Between the two side frames of a racing drone, 19 mm apart, goes a cover that closes nose, top and tail; 3,000 a year. The frames carry the crash loads, and the cover takes scrapes. It should carry a tail fin.

With y aft of the stack's centre and z above the plate, the frames' back edge curves through (-32, 0), (-38, 9), (-41.5, 17), (-41.5, 24.5), (-36.5, 30.7), (-27, 33.4), (0, 30.5), (23, 18), (29.3, 5), (27, 0).

Hexagonal ties cross at (-16.5, 29.8), 4.7 mm across flats, and at (-29.5, 3) and (23.5, 3), 6 mm. The cover must keep the upper tie from turning and set the lower ones square.

A camera tilts about (-30, 20) from level to 45 degrees; its 10.2 mm lens reaches out 10.6 mm. A 4.6 mm aerial leans back 34 degrees from (15.3, 23.8). A 1 mm board stands at y = 22.4, z = 8 to 15, loose until the frames close. Its 9 mm buzzer and two lamps face aft. Two 2.3 mm leads leave below. The radio receiver's 1 mm aerial leaves through the top at (-5.7, 31.7), with a hole 6.9 mm to either side of the middle.

A hollow fin, a leaning boss and inward seats would need several slides in a mould, so at 3,000 a year I print it in PA12 powder. It lies on its side, which lets the layers run along the band.

The band is 1.3 mm thick and 18.6 mm wide, 0.2 mm clear of each frame. Across the layers powder holds about 0.3 mm either way, so a cover comes out at 18.9 mm at most and still goes between the frames. One of 18.8 mm could come out at 19.1 mm and keep the frames 0.1 mm off their ties. A hexagonal sleeve keeps the upper tie from turning, and open saddles drop over the lower two; all have 0.3 mm of play across flats. The fin is hollow and open below, so that it gives when struck.

The lens window is 12 mm wide, 0.9 mm clear of the lens on each side. It lets the camera go from 16 degrees down to 72 up, and its upper rim is thickened inward to stop the lens.

The aerial's bore narrows from 4.8 to 4.4 mm, so the 4.6 mm sleeve wedges in, down to a floor. A bore that prints 0.2 mm wide no longer grips it, so a drop of silicone adhesive goes in with the sleeve, and sets before the cover is fitted. A ledge and stops in each rear corner bear the board from below and behind. Nothing holds it in front, so the cover rests on its tail until the frames close.

CAD program (FreeCAD, mm):

```python
"""Canopy. z = 0 lies 5 mm below the top of the plate, from which the brief measures.
The arches are the side frames; the standoff is the upper tie, and the crossbars are the lower two."""

import FreeCAD as App
import Part
from FreeCAD import Vector
from math import cos, radians, sin

MOTOR_Y = 41
PIVOT = (-30, 25)  # camera axis: y, z
M2_HEAD = (3.8, 2, 1.5)
PLATE_T = 3
PLATE_Z = M2_HEAD[1]  # it stands on the heads of the motor screws
DECK = PLATE_Z + PLATE_T
CAGE_W = 19
ARCH_BACK = [(-32, DECK), (-38, 14), (-41.5, 22), (-41.5, 29.5), (-36.5, 35.7), (-27, 38.4), (-15, 38.5), (0, 35.5),
             (13.5, 30), (23, 23), (28.7, 16), (29.3, 10), (27, DECK)]
STANDOFF, STANDOFF_AF = (-16.5, 34.8), 4.7
CROSSBAR_AF = 6
CAGE_LEAD_IN = 0.4
CROSSBARS = [(y, DECK + CROSSBAR_AF / 2) for y in (-29.5, 23.5)]
CANOPY_INSET, CANOPY_W, CANOPY_WALL = 0.2, CAGE_W - 0.4, 1.3  # a print 0.3 too wide still goes between the arches
SLEEVE_WALL, SLEEVE_PLAY, CANOPY_FOOT = 1.7, 0.3, DECK + 1
LENS_WINDOW_W, LENS_WINDOW_ENDS = 12, (-11, 67)  # ends: degrees above the horizon, about the pivot
BROW_R, BROW_ENDS = 10.9, (80, 110)  # the window's upper rim is thickened inward, and stops the lens
FIN_ROOT, FIN_SLOPE, FIN_BLEND = (-19.5, 38.4), 14, 1
FIN_ROWS = [(-1.5, -2, 33.4, 3.6), (0.5, 0.6, 31.6, 3.4), (2.5, 3.3, 30.8, 3.1), (5, 6.9, 30.9, 2.7), (7.5, 11, 31.8, 2.3), (10, 15.7, 33.2, 1.9),
            (12, 20.3, 34.2, 1.5), (13.4, 24.3, 34.3, 1.15), (14.3, 27.5, 33.7, 0.8), (14.8, 30.3, 32.5, 0.4)]  # height, from, to, half width
FIN_HOLLOW = [(-1.5, 9, 29.5, 2.2), (2.5, 10, 29, 1.9), (6, 14, 29.3, 1.3), (9, 21, 30, 0.8)]  # open below, so that the fin gives
BOSS_FOOT, BOSS_LEAN, BOSS_D, BOSS_H, BOSS_BLEND = (15.3, 28.8), 34, 7.2, 6, 0.5
BOSS_BORE, COAX_HOLE = (4.4, 4.8), 3.3  # the bore narrows to a floor, on which the antenna stands in a drop of silicone adhesive; its plug passes the hole
GATE_RELIEF = (2.4, 0.6)  # diameter and height of the room in each saddle for a crossbar's gate mark
TAIL_SEAT_W, TAIL_SEAT_LAP = 3.5, 1  # the tail board lies in two seats while the arches go on
AERIAL_X, AERIAL_Y, AERIAL_Z, AERIAL_HOLE = 6.9, -5.7, 36.7, 1.8
LAMP_X, LAMP_HOLE = 7, 2.2
BUZZER_FLARE_AT, BUZZER_FLARE = (26, 17.8), 35  # the upper rim of the buzzer's hole stands square to the wall
TAIL_BOARD_Y = 22.4
TAIL_BOARD_T = 1
TAIL_BOARD_Z = (13, 20)
TAIL_PLAY = 0.25
BUZZER_Z, BUZZER_D, BUZZER_H = 17, 9, 4.2
ANTENNA = [(2.3, 1), (2.3, 10.3), (1.5, 12.2), (1.5, 18.6)]  # radius, height along the boss
LEAD_D, LEAD_X = 2.3, 2.8  # 18 AWG


def polar(r, angle):
    return r * cos(radians(angle)), r * sin(radians(angle))


def under_arch(inset):
    """The side view of all that lies so far inside the arch's back."""
    curve = Part.BSplineCurve()
    curve.interpolate([Vector(0, *p) for p in ARCH_BACK])
    back, length = curve.toShape(), curve.length()
    points = []
    for k in range(25):
        t = curve.parameterAtDistance(length * k / 24, curve.FirstParameter)
        points.append(back.valueAt(t) + back.tangentAt(t).cross(Vector(1, 0, 0)) * inset)
    spline = Part.BSplineCurve()
    spline.interpolate(points)
    rest = Part.makePolygon([points[-1], Vector(0, points[-1].y, 0), Vector(0, points[0].y, 0), points[0]])
    return Part.Face(Part.Wire([spline.toShape()] + rest.Edges))


def outline(points, x=0):
    """A closed polygon in the side view; points: y, z."""
    return Part.makePolygon([Vector(x, *p) for p in [*points, points[0]]])


def hexagon(centre, across, x=0):
    """A hexagon in the side view, with a corner toward +y."""
    corners = [polar(across / 2 / cos(radians(30)), 60 * k) for k in range(6)]
    return outline([(centre[0] + y, centre[1] + z) for y, z in corners], x)


def extrude_both(face, amount):
    return face.translated(Vector(-amount, 0, 0)).extrude(Vector(2 * amount, 0, 0))


def leaning(x, y, z, angle, turn=0):
    """A frame whose z axis rises from +y by the angle; it is turned about that axis."""
    return App.Placement(Vector(x, y, z), App.Rotation(Vector(1, 0, 0), angle - 90) * App.Rotation(Vector(0, 0, 1), turn))


def new_edges(shape, *parts):
    """The edges along which the parts meet."""
    old = Part.Compound([e for part in parts for e in part.Edges])
    return [e for e in shape.Edges
            if old.distToShape(Part.Vertex(e.valueAt((e.FirstParameter + e.LastParameter) / 2)))[0] > 1e-3]


BOSS = leaning(0, *BOSS_FOOT, 90 - BOSS_LEAN)


def sight(angle):
    """The frame at the camera's pivot that looks forward, so far above the horizon."""
    return leaning(0, *PIVOT, 180 - angle)


def fin_loft(rows):
    fin, sections = leaning(0, *FIN_ROOT, 90 - FIN_SLOPE, 90), []
    for height, start, end, half in rows:
        ellipse = Part.Ellipse(Vector((start + end) / 2, 0, height), (end - start) / 2, half)
        sections.append(Part.Wire([ellipse.toShape()]).transformed(fin.toMatrix()))
    return Part.makeLoft(sections, True, False, False, 8)


reach, half_w = 20, CANOPY_W / 2
# the last number is the way a sleeve's cylinder runs, which puts its seam where it is cut away
seats = ((STANDOFF_AF, [STANDOFF], 1), (CROSSBAR_AF, CROSSBARS, -1))

hull = extrude_both(under_arch(CANOPY_INSET), half_w)
fin = fin_loft(FIN_ROWS)
p = hull.fuse(fin)
p = p.makeFillet(FIN_BLEND, new_edges(p, hull, fin))
boss = Part.makeCylinder(BOSS_D / 2, 2 * BOSS_H, Vector(0, 0, -BOSS_H)).transformed(BOSS.toMatrix())
finned = p
p = finned.fuse(boss)
p = p.makeFillet(BOSS_BLEND, new_edges(p, finned, boss))
p = p.cut(extrude_both(under_arch(CANOPY_INSET + CANOPY_WALL), CAGE_W))
p = p.cut(fin_loft(FIN_HOLLOW))

# a sleeve on the standoff, and a saddle on each crossbar
inside = extrude_both(under_arch(CANOPY_INSET + CANOPY_WALL / 2), half_w)
sleeves = []
for across, places, way in seats:
    for y, z in places:
        sleeve = Part.makeCylinder(across / 2 + SLEEVE_WALL, CANOPY_W, Vector(-way * half_w, y, z), Vector(way, 0, 0))
        sleeves.append(sleeve.common(inside))
p = p.fuse(sleeves)
for across, places, way in seats:
    for place in places:
        p = p.cut(extrude_both(Part.Face(hexagon(place, across + SLEEVE_PLAY)), CAGE_W))
# below the bars' corners only the tail's wall goes on
corner = CROSSBARS[1][0] + (CROSSBAR_AF + SLEEVE_PLAY) / 2 / cos(radians(30))
p = p.cut(Part.makeBox(2 * CAGE_W, 2 * MOTOR_Y, CROSSBAR_AF,
                       Vector(-CAGE_W, corner - 2 * MOTOR_Y, CROSSBARS[1][1] - CROSSBAR_AF)))
p = p.cut(Part.makeBox(2 * CAGE_W, 4 * MOTOR_Y, 2 * CANOPY_FOOT, Vector(-CAGE_W, -2 * MOTOR_Y, -CANOPY_FOOT)))
for side in (-1, 1):
    p = p.cut(Part.makeLoft([hexagon(STANDOFF, STANDOFF_AF + SLEEVE_PLAY + 2 * (CAGE_LEAD_IN - depth), side * (half_w - depth))
                             for depth in (0, CAGE_LEAD_IN)], True))
p = p.cut([Part.makeCylinder(GATE_RELIEF[0] / 2, GATE_RELIEF[1], Vector(side * LEAD_X, y, z + CROSSBAR_AF / 2))
           for side in (-1, 1) for y, z in CROSSBARS])

# seats for the tail board: a ledge under it, and a stop behind its lower and its upper edge
(low, high), back, lap = TAIL_BOARD_Z, TAIL_BOARD_Y + TAIL_BOARD_T + TAIL_PLAY / 2, TAIL_SEAT_LAP
floor = low - TAIL_PLAY / 2
ledge = Part.Face(outline([(back - 1.5 * lap, floor - 1.5 * lap), (back + 1.5 * lap, floor - 1.5 * lap),
                           (back + 1.5 * lap, floor + 1.5 * lap), (back, floor + 1.5 * lap),
                           (back, floor), (back - 1.5 * lap, floor)]))
stop = Part.Face(outline([(back, high - lap), (back + 4 * lap, high - lap),
                          (back + 4 * lap, high + 3 * lap), (back, high + 3 * lap)]))
p = p.fuse([face.translated(Vector(side * half_w, 0, 0)).extrude(Vector(-side * TAIL_SEAT_W, 0, 0)).common(inside)
            for side in (-1, 1) for face in (ledge, stop)])


def sector(ends):
    """The side view between two lines of sight from the pivot."""
    rays = [polar(reach, 180 - a) for a in ends[::-1]]
    return Part.Face(outline([PIVOT] + [(PIVOT[0] + y, PIVOT[1] + z) for y, z in rays]))


# lens window
brow = extrude_both(sector(BROW_ENDS), half_w)
brow = brow.cut(Part.makeCylinder(BROW_R, 2 * CAGE_W, Vector(CAGE_W, *PIVOT), Vector(-1, 0, 0)))
p = p.fuse(brow.common(inside))
p = p.cut(extrude_both(sector(LENS_WINDOW_ENDS), LENS_WINDOW_W / 2))
for a in LENS_WINDOW_ENDS:
    p = p.cut(Part.makeCylinder(LENS_WINDOW_W / 2, reach).transformed(sight(a).toMatrix()))

# holes for the leaning antenna, the receiver's aerial (one on either side), buzzer and lamps, and notches for the battery leads
p = p.cut(Part.makeCylinder(COAX_HOLE / 2, 2 * BOSS_H, Vector(0, 0, -BOSS_H)).transformed(BOSS.toMatrix()))
p = p.cut(Part.makeCone(BOSS_BORE[0] / 2, BOSS_BORE[1] / 2, BOSS_H - ANTENNA[0][1],
                        Vector(0, 0, ANTENNA[0][1])).transformed(BOSS.toMatrix()))
for side in (-1, 1):
    aerial = leaning(side * AERIAL_X, AERIAL_Y, AERIAL_Z, 90 - BOSS_LEAN)
    p = p.cut(Part.makeCylinder(AERIAL_HOLE / 2, 6, Vector(0, 0, -3)).transformed(aerial.toMatrix()))
start = TAIL_BOARD_Y - BUZZER_H
p = p.cut(Part.makeCylinder(BUZZER_D / 2 + 0.25, reach, Vector(0, start, BUZZER_Z), Vector(0, 1, 0)))
for side in (-1, 1):
    p = p.cut(Part.makeCylinder(LAMP_HOLE / 2, reach, Vector(side * LAMP_X, start, BUZZER_Z), Vector(0, 1, 0)))
    p = p.cut(Part.makeCylinder(LEAD_D / 2 + 0.35, reach, Vector(side * LEAD_X, start + reach, DECK + LEAD_D / 2), Vector(0, -1, 0)))
flare = leaning(0, *BUZZER_FLARE_AT, BUZZER_FLARE, 90)
p = p.cut(Part.makeCylinder(BUZZER_D / 2 + 0.2, reach).transformed(flare.toMatrix()))

result = p.removeSplitter()
Part.show(result)
```
